Two of these form the spine of a grapple tine, 7.4 mm apart. Datum: the pivot, x outward, y up.

- Round seats: pivot bush 5 mm at (0, 0); rod-pin boss 6.46 mm at (11.7, 5.2); screw boss 3 mm at (17.6, 1.9).
- Shell, 0.91 mm sheet: outer radius 27 about (5.8, -32.5), from its top through 144 degrees, then straight for 18 mm. The plate stands on its outside.
- A 7.94 mm thick tip block starts 9.3 mm along the straight.
- Tongues to locate: back strip, 5 x 0.91 mm, from (29.4, -2.2) down a 39 degree slope; bulkhead, 3.5 x 1.21 mm, at (27, -6.2), square to that slope.
- Opening by 30 degrees, the tine must clear an edge at (-7.5, 6.8).
- Loads per tine: 85 N at the rod pin, 16.6 N at the tip, square to the line from the pivot.
- Scrap and wet. 2,000 a year.

This plate positions nearly everything else on the tine, so I put the accuracy into one laser-cut outline in 1.21 mm 304 stainless.

The inner edge follows the shell's outside radius, and a small tab on the straight enters a slot in the shell. The outer edge is a 36.5 mm arc that brings the depth down toward the tip, where the bending falls too. A pair is weakest across the bulkhead's slot, 56 mm from the tip's push: 16.6 x 56 = 930 N mm on 31 mm3, about 30 MPa.

A notch and a slot, 0.25 mm larger than their tongues, take the back strip and bulkhead. The corner above the pivot stays within 9 mm of it, so it swings past the fixed edge, which is 10.1 mm away. The seats for the pivot bush and the rod-pin boss are reamed on the welded tine, because heat would pull them out of line. The laser cuts these two holes at 4.7 and 6.2 mm, because at their finished 5 and 6.5 mm they would leave the reamer nothing to cut. So it has 0.15 mm all round to bring them true.

CAD program (FreeCAD, mm):

```python
"""Side plate."""

import math

import FreeCAD as App
import Part
from FreeCAD import Vector

SKIN = 0.91
PLATE = 1.21
TAB_PLAY = 0.25  # a slot is so much larger than its tab
ROD_PIN_AT, KEEPER_SCREW_AT = Vector(11.7, 5.2, 0), Vector(17.6, 1.9, 0)
SHELL_AT = Vector(5.8, -32.5, 0)
SHELL_R = 27
SHELL_SWEEP = 144
SHELL_TAB, SHELL_TAB_RAMP = (0.5, 7.5), 3.5  # along the tail
BACK_AT, BACK_R, BACK_KINK, BACK_END = Vector(7.5, -28, 0), 36.5, 28.5, -56
PEAK, PEAK_R, HEEL, HEEL_R = Vector(13.2, 11.1, 0), 5, Vector(-2.8, 8.5, 0), 3
STRIP_FROM = 21
STRIP_HEAD = 5
BULKHEAD_TAB = 3.5
BULKHEAD_TAB_AT = 3.7
TIP_FROM = 9.3
BOSS_SEAT = 6.5
SCREW_BOSS_SEAT = 3
BUSH_D = 5
KEY_PLAY = 0.15
REAM = 0.3  # a seat is cut so much smaller, and reamed to size on the welded tine


def polar(centre, radius, angle):
    a = math.radians(angle)
    return centre + Vector(radius * math.cos(a), radius * math.sin(a), 0)


def heading(a, b):
    return math.degrees(math.atan2(b.y - a.y, b.x - a.x))


def frame(point, angle):
    return App.Placement(point, App.Rotation(Vector(0, 0, 1), angle))


def on(place, x, y):
    return place.multVec(Vector(x, y, 0))


def tangent_point(point, centre, radius, side):
    """Where a line from the point touches the circle."""
    far = (point - centre).Length
    return polar(centre, radius, heading(centre, point) + side * math.degrees(math.acos(radius / far)))


TAIL = frame(polar(SHELL_AT, SHELL_R, 90 - SHELL_SWEEP), -SHELL_SWEEP)  # x along the shell's straight end, y out of it
KINK = polar(BACK_AT, BACK_R, BACK_KINK)
BACK_SLOPE = heading(PEAK, KINK)
BACK = frame(polar(PEAK, STRIP_FROM, BACK_SLOPE), BACK_SLOPE)  # x along the back from the strip's start, y out of it
BACK_TAIL = frame(polar(BACK_AT, BACK_R, BACK_END), BACK_END - 90)


def to_tip(place, y):
    """How far a line along the place's x axis, at y, runs to the tip's rear face."""
    a, b = (on(TAIL.inverse() * place, x, y).x for x in (0, 1))
    return (TIP_FROM - a) / (b - a)


def slot(place, x, y, length, width):
    """A cutter through the plate, centred on x, y of the place."""
    box = Part.makeBox(length, width, PLATE, Vector(x - length / 2, y - width / 2, 0))
    return box.transformed(place.toMatrix())


def fillet_corner(solid, corner, radius):
    middle = corner + Vector(0, 0, PLATE / 2)
    return solid.makeFillet(radius, [e for e in solid.Edges if (e.CenterOfMass - middle).Length < 0.001])


origin = Vector(0, 0, 0)
shell_top, heel_r = polar(SHELL_AT, SHELL_R, 90), -SHELL_AT.y - SHELL_R
heel = tangent_point(HEEL, origin, heel_r, 1)
heel_bottom = Vector(0, -heel_r, 0)
back_end, (tab_from, tab_to) = on(BACK_TAIL, 0, 0), SHELL_TAB

edges = Part.makePolygon([heel, HEEL, PEAK, KINK]).Edges
edges.append(Part.Arc(KINK, polar(BACK_AT, BACK_R, (BACK_KINK + BACK_END) / 2), back_end).toShape())
edges += Part.makePolygon([
    back_end, on(BACK_TAIL, to_tip(BACK_TAIL, 0), 0), on(TAIL, TIP_FROM, 0), on(TAIL, tab_to, 0),
    on(TAIL, tab_to, -SKIN), on(TAIL, tab_from + SHELL_TAB_RAMP, -SKIN), on(TAIL, tab_from, 0), on(TAIL, 0, 0),
]).Edges
edges.append(Part.Arc(on(TAIL, 0, 0), polar(SHELL_AT, SHELL_R, 90 - SHELL_SWEEP / 2), shell_top).toShape())
edges.append(Part.LineSegment(shell_top, heel_bottom).toShape())
edges.append(Part.Arc(heel_bottom, polar(origin, heel_r, (270 + heading(origin, heel)) / 2), heel).toShape())

plate = Part.Face(Part.Wire(edges)).extrude(Vector(0, 0, PLATE))
plate = fillet_corner(plate, PEAK, PEAK_R)
plate = fillet_corner(plate, HEEL, HEEL_R)

# notch for the back strip's head
plate = plate.cut(slot(BACK, STRIP_HEAD / 2, 0, STRIP_HEAD + TAB_PLAY, 2 * SKIN))
plate = plate.cut(slot(BACK, PLATE / 2, -SKIN - BULKHEAD_TAB_AT, PLATE + TAB_PLAY, BULKHEAD_TAB + TAB_PLAY))
plate = plate.cut(Part.makeCylinder((BUSH_D - REAM) / 2, PLATE))
plate = plate.cut(Part.makeCylinder((BOSS_SEAT - REAM) / 2, PLATE, ROD_PIN_AT))
plate = plate.cut(Part.makeCylinder((SCREW_BOSS_SEAT + KEY_PLAY) / 2, PLATE, KEEPER_SCREW_AT))

result = plate
Part.show(result)
```
